Two 6.2 kg batteries ride in a drawer, and this is its tray. Measure x from the drawer's middle, to the left as you face the front panel, y inwards from the front panel's inner face, z from the deck.

The batteries, 154 x 181 mm together, stand from y 35 to 216, with foam at their sides. Slides bear at x ±84.5, each with M4 screws at y 40.5, 130.5 and 220.5, z 20. The tray must clear the deck by 2 mm.

The front panel is 1.5 mm steel; its pull is at z 103. An 8 mm latch bolt drops through at x 22, y 17.5. M4 studs hold a strap at x 0, y 18.5 and 232.5, and a plug and a fuse at x ±18 and ±60, y 238.5. The plug points out at the back.

Slammed shut, the tray's rear corners meet buffers with 720 N in all, at z 16. 120 a year.

I fold the tray from one piece of 2 mm DC01: floor, two sides and front, with the back left open for the plug. The sides stand 169 mm apart outside, which puts them on the slides. That leaves 165 mm inside for 154 mm of batteries and their foam.

The walls are 50 mm high, enough to stiffen the floor and carry the slides' screws. Those holes are tapped in the sheet, because only 5 mm is left beside the batteries for nuts.

The front panel is welded to the front wall. The pull sits higher than that wall, so both sides rise at the front in ears 22 mm deep, up to the pull's middle.

A window of 100 x 120 mm lets air reach the batteries from below; they still rest on 27 mm of floor at each side. The floor runs back to y 258.5, where floor and wall take the buffers' strikers. The bolt's hole is 8.5 mm.

The part in FreeCAD (millimetres):

```python
"""Battery tray.

Origin in the drawer's middle, 142 below the deck and 248.5 inwards from the front panel's inner face.
Y points out through the panel, against the brief's y; X and Z point as in the brief.
"""

import math

import FreeCAD as App
import Part
from FreeCAD import Vector

SIDE = 250
SKIN, PLATE, BRACKET = 1.5, 3, 2  # sheet thicknesses
DECK = 142  # top of the deck
HATCH_PULL_Z = 245
EAR = 12  # fixing ears of bought units
BATTERY = (77, 181, 167)
BATTERY_Y = 123
TRAY_HALF, TRAY_BACK, TRAY_WALL, TRAY_EAR, TRAY_WINDOW, PLUG_X = 84.5, -10, 50, 22, (100, 120), 39
TRAY_Z = DECK + 2
TRAY_FLOOR = TRAY_Z + BRACKET
SLIDE_T = 1
SLIDE_HOLES, SLIDE_FRONT, SLIDE_Z = ((37, 133, 229), (35, 125, 215)), 243, DECK + 20  # holes of the fixed and the drawer's rail, from the front
BOLT_AT = (22, 231)
BOLT_HOLES = (8.5, 9)
PAD = (20, 140, 8)
PAD_SQUEEZE = 2.5
STRAP_HALF = (BATTERY[1] + SKIN) / 2 + PAD[2] - PAD_SQUEEZE
STRAP_STUD_Y = [BATTERY_Y + s * (STRAP_HALF + 10.25) for s in (-1, 1)]
SOCKET = (30, 40, 20)
FUSE = (30, 22, 20)
X, Y, Z = Vector(1, 0, 0), Vector(0, 1, 0), Vector(0, 0, 1)


def block(xs, ys, zs):
    """A box between the given faces."""
    return Part.makeBox(abs(xs[1] - xs[0]), abs(ys[1] - ys[0]), abs(zs[1] - zs[0]), Vector(min(xs), min(ys), min(zs)))


def flange(middle, out, up, width, reach, t):
    """A 90 degree bend, of inner radius t, and its leg. middle: on the sharp outer corner."""
    r = 2 * t
    along = out.cross(up)
    start = Vector(*middle) - along * (width / 2)

    def point(x, y):
        return start + out * x + up * y

    def bend(radius):
        """The middle of the bend's arc of that radius."""
        return point(-r + radius * math.sqrt(0.5), r - radius * math.sqrt(0.5))

    section = Part.Wire([
        Part.Arc(point(-r, 0), bend(r), point(0, r)).toShape(),
        Part.LineSegment(point(0, r), point(0, reach)).toShape(),
        Part.LineSegment(point(0, reach), point(-t, reach)).toShape(),
        Part.LineSegment(point(-t, reach), point(-t, r)).toShape(),
        Part.Arc(point(-t, r), bend(r - t), point(-r, t)).toShape(),
        Part.LineSegment(point(-r, t), point(-r, 0)).toShape(),
    ])
    return Part.Face(section).extrude(along * width)


def pierce(shape, places, d, deep=2 * PLATE):
    """Holes through the wall at each place, a point and the hole's direction."""
    return shape.cut([Part.makeCylinder(d / 2, 2 * deep, point - axis * deep, axis) for point, axis in places])


def ears(size):
    """Where the two screws of a bought unit bear."""
    return [Vector(s * (size[0] + EAR) / 2, 0, 0) for s in (-1, 1)]


DRAWER_RAIL_SCREWS = [(Vector(s * (TRAY_HALF + SLIDE_T), SLIDE_FRONT - y, SLIDE_Z), X * s) for s in (1, -1) for y in SLIDE_HOLES[1]]
PLUG = Vector(PLUG_X, TRAY_BACK + SOCKET[1] / 2, TRAY_FLOOR)
BATTERY_FUSE = Vector(-PLUG_X, TRAY_BACK + SOCKET[1] / 2, TRAY_FLOOR)
TRAY_STUDS = [(0, y) for y in STRAP_STUD_Y] + [((place + ear).x, place.y) for place, size in ((PLUG, SOCKET), (BATTERY_FUSE, FUSE)) for ear in ears(size)]

front, inset = SIDE - SKIN, 2 * BRACKET
tray = block((inset - TRAY_HALF, TRAY_HALF - inset), (TRAY_BACK, front - inset), (TRAY_Z, TRAY_FLOOR))
walls = []
for s in (-1, 1):
    walls.append(flange((s * TRAY_HALF, (TRAY_BACK + front - inset) / 2, TRAY_Z), X * s, Z, front - inset - TRAY_BACK, TRAY_WALL, BRACKET))
    walls.append(block((s * TRAY_HALF, s * (TRAY_HALF - BRACKET)), (front - TRAY_EAR, front), (TRAY_Z + 2 * inset, HATCH_PULL_Z)))  # carries the pull on the front panel
walls.append(flange((0, front, TRAY_Z), Y, Z, 2 * (TRAY_HALF - inset), TRAY_WALL, BRACKET))  # the front panel is spot welded to it
tray = tray.multiFuse(walls).removeSplitter()

window = Part.makeBox(*TRAY_WINDOW, BRACKET, Vector(-TRAY_WINDOW[0] / 2, BATTERY_Y - TRAY_WINDOW[1] / 2, TRAY_Z))
window = window.makeFillet(10, [e for e in window.Edges if e.BoundBox.ZLength > BRACKET / 2])
tray = tray.cut(window)
tray = pierce(tray, [(Vector(x, y, TRAY_Z), Z) for x, y in TRAY_STUDS] + DRAWER_RAIL_SCREWS, 4)
tray = pierce(tray, [(Vector(*BOLT_AT, TRAY_Z), Z)], BOLT_HOLES[0])

result = tray
Part.show(result)
```
